For transport, a 1,020 kg robot arm is lifted by four brackets, and each bracket ends in one of these pockets. Fork tines between 100 and 150 mm wide and up to 60 mm thick pass through it and lift against its upper side. Two upright plates, 12 mm thick and 34 mm apart between centres, are welded beneath it. A lifting eye 60 mm wide and 15 thick is welded on top, its middle 47.5 mm to one side of the pocket's centre. On uneven ground or slings, two pockets may carry everything: 5 kN each. The brackets travel outdoors on lorries. 400 pockets are needed a year.

A slice of box section is already a closed pocket, so nothing has to be bent or joined. I saw 60 mm lengths from 200 × 120 × 10 mm S235, tumble off the burrs and paint them after welding. The opening of 180 × 100 mm gives the largest tine 30 mm of play across and 40 in height. A length of 60 mm takes both plates below and the eye's full width above.

The roof decides the wall. A 100 mm tine presses with its two edges, each 45 mm from the middle of a side wall: 2,500 × 45 / 1,000 = 112 MPa. With the tine 25 mm off centre it is 129 MPa. The eye is worse, as it pulls at one place: 5,000 × 47.5 × 142.5 / 190 = 178,000 Nmm, or 178 MPa if the roof's stiff corners are ignored. That is a factor of 1.3 to yield, so the bracket should get a proof load, and slings should hang nearly upright.

CAD program (build123d, mm):

```python
"""Fork pocket."""

import math
from collections import namedtuple
from build123d import *

X, Y, Z, ORIGIN = Vector(1, 0, 0), Vector(0, 1, 0), Vector(0, 0, 1), Vector(0, 0, 0)
SHOULDER_H = 5
SEAT_STOCK, RELIEF_W, RELIEF_DEPTH = 0.4, 4, 0.5  # left on a rebated seat for the grinder; width and depth of the groove at the foot of its shoulder
SPOT_D = 22
KEYS = {15: (5, 3, 2, 21), 22: (6, 3.5, 2.5, 32), 30: (8, 3, 2, 22), 35: (10, 5, 3, 56), 40: (12, 5, 3, 70), 45: (8, 3, 2, 22)}
PITCH = {3: 0.5, 4: 0.7, 5: 0.8, 6: 1, 8: 1.25, 10: 1.5, 12: 1.75, 16: 2, 20: 2.5}
GROOVES = {15: (14.3, 1.1), 35: (33, 1.6)}  # DIN 471 by shaft: diameter and width
LEAD_IN = 0.5


def outline(corners, inset=0):
    """A closed line through corners (u, v, radius), anticlockwise, drawn in by inset."""
    spots, bends = [Vector(c[0], c[1]) for c in corners], []
    for k, spot in enumerate(spots):
        a, b = (spot - spots[k - 1]).normalized(), (spots[(k + 1) % len(spots)] - spot).normalized()
        spot += Z.cross(a + b) * (inset / (1 + a.dot(b)))
        turn = math.atan2(a.cross(b).Z, a.dot(b))
        radius = max(corners[k][2] - math.copysign(1, turn) * inset, 1) if len(corners[k]) > 2 and corners[k][2] else 0
        leg = radius * math.tan(abs(turn) / 2)
        bends.append((spot - a * leg, spot + (b - a).normalized() * radius * (1 / math.cos(turn / 2) - 1), spot + b * leg) if radius else (spot,))
    edges = []
    for k, bend in enumerate(bends):
        edges += [Edge.make_line(bends[k - 1][-1], bend[0])] if (bends[k - 1][-1] - bend[0]).length > 1e-6 else []
        edges += [Edge.make_three_point_arc(*bend)] if len(bend) > 1 else []
    return Wire(edges)


def rect(u0, u1, v0, v1, radius=0):
    return [(u0, v0, radius), (u1, v0, radius), (u1, v1, radius), (u0, v1, radius)]


def centred(width, height, radius=0):
    return rect(-width / 2, width / 2, -height / 2, height / 2, radius)


def across(axis, at):
    """The sketch plane across an axis: (x, y) across Z, (x, z) across Y, (y, z) across X."""
    return Plane.XY.offset(at) if axis == Z else Plane.XZ.offset(-at) if axis == Y else Plane.YZ.offset(at)


def facing(at, way, key=None):
    return Plane(Vector(at), x_dir=key if key is not None else Y if abs(way.X) > 0.9 else X, z_dir=way)


def slab(corners, axis, start, end, draft=0, edge=0):
    """An outline extruded along an axis, with draft and a rounded edge at its end."""
    first = across(axis, start) * outline(corners)
    if draft:
        solid = Solid.make_loft([first, across(axis, end) * outline(corners, abs(end - start) * math.tan(math.radians(draft)))], ruled=True)
    else:
        solid = Solid.extrude(Face(first), axis * (end - start))
    return solid.fillet(edge, [e for e in solid.edges() if abs(e.center().dot(axis) - end) < 1e-4]) if edge else solid


def spun(corners, way=Z, at=ORIGIN):
    """Corners (radius, height, rounding) revolved about way."""
    side = facing(at, way).x_dir
    return Solid.revolve(Plane(Vector(at), x_dir=side, z_dir=side.cross(way)) * Face(outline(corners)), 360, Axis(Vector(at), way))


def rod(d, start, end, way=Z, at=ORIGIN):
    return Solid.make_cylinder(d / 2, end - start, facing(Vector(at) + way * start, way))


Faced = namedtuple("Faced", "at way size hole boss", defaults=(0, 0))  # size: a diameter, or (length, width)
Backed = namedtuple("Backed", "at way d hub")  # the hidden face of a flange
Rebated = namedtuple("Rebated", "at way length width")  # a seat along X, with its shoulder on the +Y side; at: the middle of the corner
Flanked = namedtuple("Flanked", "at way out length height")  # a wall that the side of the cutter makes; at: the middle of its foot; out: the way it faces
Spotted = namedtuple("Spotted", "spots way d", defaults=(SPOT_D,))  # the faced tops of cast bosses
Bored = namedtuple("Bored", "at way d depth cored", defaults=(0,))
Drilled = namedtuple("Drilled", "spots way d depth head", defaults=(None,))  # head: diameter and depth of a counterbore
Tapped = namedtuple("Tapped", "spots way d depth through pitch", defaults=(False, None))
Reamed = namedtuple("Reamed", "spots way d depth through", defaults=(False,))
Keyseat = namedtuple("Keyseat", "shaft at")
Grooved = namedtuple("Grooved", "shaft at")
Recessed = namedtuple("Recessed", "d width at")  # a groove in a bore
Channelled = namedtuple("Channelled", "at way d width depth")  # a groove in a face; d: its outer wall
FACED_OFF, FACE_CORNER = 12, 25


def tools(cut):
    """What a feature takes away."""
    if isinstance(cut, Keyseat):
        width, depth, _, length = KEYS[cut.shaft]
        return [slab(rect(-width / 2, width / 2, cut.at - length / 2, cut.at + length / 2, width / 2), X, cut.shaft / 2 - depth, cut.shaft)]
    if isinstance(cut, Grooved):
        d, width = GROOVES[cut.shaft]
        return [spun(rect(d / 2, cut.shaft / 2 + 1, cut.at, cut.at + width))]
    if isinstance(cut, Recessed):
        return [rod(cut.d, cut.at, cut.at + cut.width)]
    if isinstance(cut, Channelled):
        return [spun(rect(cut.d / 2 - cut.width, cut.d / 2, -cut.depth, 1), cut.way, cut.at)]
    if isinstance(cut, Faced) and isinstance(cut.size, tuple):
        return [facing(cut.at, cut.way) * slab(centred(*cut.size, FACE_CORNER), Z, 0, FACED_OFF)]
    if isinstance(cut, Faced):
        return [spun(rect(cut.boss / 2, cut.size / 2, 0, FACED_OFF), cut.way, cut.at)]
    if isinstance(cut, Rebated):
        side = [(-cut.width, 0), (-SEAT_STOCK - RELIEF_W, 0), (-SEAT_STOCK - RELIEF_W, -RELIEF_DEPTH), (-SEAT_STOCK, -RELIEF_DEPTH), (-SEAT_STOCK, 0), (0, 0), (0, SHOULDER_H), (-cut.width, SHOULDER_H)]
        return [facing(cut.at, cut.way) * slab(side, X, -cut.length / 2, cut.length / 2)]
    if isinstance(cut, Flanked):
        return [facing(cut.at, cut.way, cut.out) * slab(rect(0, FACED_OFF, -cut.length / 2, cut.length / 2), Z, 0, cut.height + 1)]
    if isinstance(cut, Backed):
        return [spun(rect(cut.hub / 2, cut.d / 2, -FACED_OFF, 0), cut.way, cut.at)]
    if isinstance(cut, Spotted):
        return [rod(cut.d, 0, FACED_OFF, cut.way, spot) for spot in cut.spots]
    r = cut.d / 2
    if isinstance(cut, Bored):
        return [spun([(0, -cut.depth), (r, -cut.depth), (r, -LEAD_IN), (r + LEAD_IN + 0.2, 0.2), (0, 0.2)], cut.way, cut.at)]
    side = [(0, -cut.depth - 1), (r, -cut.depth - 1), (r, 1), (0, 1)]
    if isinstance(cut, Drilled) and cut.head:
        side[2:] = [(r, -cut.head[1]), (cut.head[0] / 2, -cut.head[1]), (cut.head[0] / 2, 1), (0, 1)]
    elif isinstance(cut, Tapped) and not cut.through:
        pitch = cut.pitch or PITCH[cut.d]
        core, floor = r - pitch / 2, -cut.depth - 2 * pitch
        side[:2] = [(0, floor - 0.36 * core), (core, floor), (core, -cut.depth), (r, -cut.depth)]
    elif isinstance(cut, Reamed) and not cut.through:
        side[:2] = [(0, -cut.depth - 1 - 0.6 * r), (r - 0.1, -cut.depth - 1), (r - 0.1, -cut.depth - 0.5), (r, -cut.depth - 0.5)]
    return [spun(side, cut.way, spot) for spot in cut.spots]


def machine(cuts):
    if cuts:
        add([tool for cut in cuts.values() for tool in tools(cut)], mode=Mode.SUBTRACT)


POCKET_W = 200
POCKET_H = 120
POCKET_WALL = 10
POCKET_R = 14
POCKET_LONG = 60
width = POCKET_W
height = POCKET_H
wall = POCKET_WALL
radius = POCKET_R
axis = X
start = -POCKET_LONG / 2
end = POCKET_LONG / 2
cuts = {}

with BuildPart() as part:
    with BuildSketch(across(axis, start)):
        RectangleRounded(width, height, radius)
        RectangleRounded(width - 2 * wall, height - 2 * wall, radius - wall, mode=Mode.SUBTRACT)
    extrude(amount=end - start, dir=axis)
    machine(cuts)

result = part.part
```
